A valve-driver board on a demolition robot needs a housing that keeps out dust, rain and the hose used to wash the machine. A breaker shakes everything on board.

The board is 96 × 140 × 1.6 mm. It has six M3 fixing points at x ±43 and y -65, 0 and 65, from its centre. It stands on 6 mm spacers, and its connectors and wires need 20 mm above it. Four cables enter side by side through M16 × 1.5 glands, 20 mm across flats with 8 mm of thread, all on the +y side.

Four M6 screws at x ±55, y ±81 clamp a flat lid, a 1 mm rubber gasket and the housing to the deck together. Two go on each machine, 300 a year.

A folded box would need welded corners and gland bosses, and 300 a year do not pay for a casting die. So the box is milled from a block of 6061-T6 in one piece, with no seam but the lid's. It is anodised.

Outside it is 124 × 176 × 40 mm. The floor is 9 mm thick: the six M3 holes go 7 mm deep and leave 2 mm, so none leaks. Over the board 23.4 mm remain for plugs and wires.

The walls are 6 mm, enough for four threads of the M16 glands. These stand 24 mm apart, which just clears their 23 mm corners, 27 mm above the base.

The cavity's corners are cut off at a slant. That leaves metal round the four M6 holes, which run through the full height outside the sealed room. The slant takes 10 mm off the room's ends and 20 mm off its sides, so 4.3 mm of rim lie between hole and room, enough for a 3 mm bead of sealant. A slant of 8 by 12 mm would leave 2 mm. Its 8 mm corner radii let a stout cutter reach 31 mm down.

The four screws alone cannot make the gasket keep the hose out. The lid is 4 mm aluminium, and along the box its screws stand 162 mm apart. To squeeze the rubber by 0.2 mm takes at least 0.5 MPa, which is 6 N/mm on the two long walls together, and that would bow the lid by 1.2 mm. So the rubber stays loose between the screws. It is therefore bedded in neutral-cure silicone, which sticks and needs no squeeze: a 3 mm bead goes on the rim, inside the screw holes, and another on the gasket before the lid. The gasket's designer is asked to cut it to the room's outline from silicone rubber, since the sealant hardly holds on nitrile. To open the box, the screws come out and a knife goes through the rubber; a new gasket then closes it.

CAD program (FreeCAD, mm):

```python
"""Control box."""

import FreeCAD as App
import Part
from FreeCAD import Vector

BOX = (124, 176, 40)
BOX_WALL = 6
BOX_FLOOR = 9
BOARD_SCREWS = [(x, y) for x in (-43, 43) for y in (-65, 0, 65)]
BOX_SCREWS = [(x, y) for x in (-55, 55) for y in (-81, 81)]
BOX_GLANDS = (-36, -12, 12, 36)
GLAND_Z = 27


def box_room():
    """Its slanted corners leave 4.3 of rim inside the screw holes, for the bead of sealant."""
    x, y = BOX[0] / 2 - BOX_WALL, BOX[1] / 2 - BOX_WALL
    half = [(x - 10, -y), (x, 20 - y), (x, y - 20), (x - 10, y)]
    corners = half + [(-px, py) for px, py in reversed(half)]
    points = [Vector(px, py, BOX_FLOOR) for px, py in corners]
    room = Part.Face(Part.makePolygon(points + points[:1])).extrude(Vector(0, 0, BOX[2]))
    upright = [e for e in room.Edges if e.BoundBox.ZLength > 1]
    return room.makeFillet(8, upright)


box = Part.makeBox(*BOX, Vector(-BOX[0] / 2, -BOX[1] / 2, 0))
box = box.cut(box_room())

# each hole runs 1 past the face that it opens in
holes = [Part.makeCylinder(6.6 / 2, BOX[2] + 2, Vector(x, y, -1)) for x, y in BOX_SCREWS]
holes += [Part.makeCylinder(3 / 2, 7 + 1, Vector(x, y, BOX_FLOOR - 7)) for x, y in BOARD_SCREWS]
holes += [
    Part.makeCylinder(16 / 2, BOX_WALL + 2, Vector(x, BOX[1] / 2 - BOX_WALL - 1, GLAND_Z), Vector(0, 1, 0))
    for x in BOX_GLANDS
]
for hole in holes:
    box = box.cut(hole)

result = box.removeSplitter()
Part.show(result)
```
